In a toy quadcopter a soft battery pouch, 14 x 20 mm in plan, lies 2.7 mm under a circuit board full of soldered points, with a springy pad between them that sticks to this part. When the toy falls from 1.5 m onto its back, the pouch is thrown at the board, and this part must keep the points from piercing or shorting it while taking little of the gap. The space round the pouch is 14.6 x 20.6 mm, and 200,000 are needed each year.

What is needed is a thin, tough skin that doesn't conduct. Polyester film does this, and with adhesive on it, it sticks straight to the pouch. A flat shape at this volume is cut on a steel-rule die.

The film matches the pouch's plan, 14 x 20 mm, but for slightly rounder corners, so soldered points above meet film before they meet the pouch, and it leaves 0.3 mm of the surrounding space free on every side. It is 0.25 mm thick: stiff enough to lie flat and spread the push of a sharp joint, yet less than a tenth of the 2.7 mm gap. It weighs 14 x 20 x 0.25 mm³ x 1.38 mg/mm³ = 0.1 g.

Corners of 1 mm radius don't lift as readily as sharp ones, and the die's rule can be bent round them.

CAD program (CadQuery, mm):

```python
"""Insulator."""

import cadquery as cq

CELL_W = 14
CELL_L = 20
FILM_T, FILM_W, FILM_L, FILM_R = 0.25, CELL_W, CELL_L, 1

film = (
    cq.Workplane("XY")
    .rect(FILM_W, FILM_L)
    .extrude(FILM_T)
    .edges("|Z")
    .fillet(FILM_R)
)

result = film
```
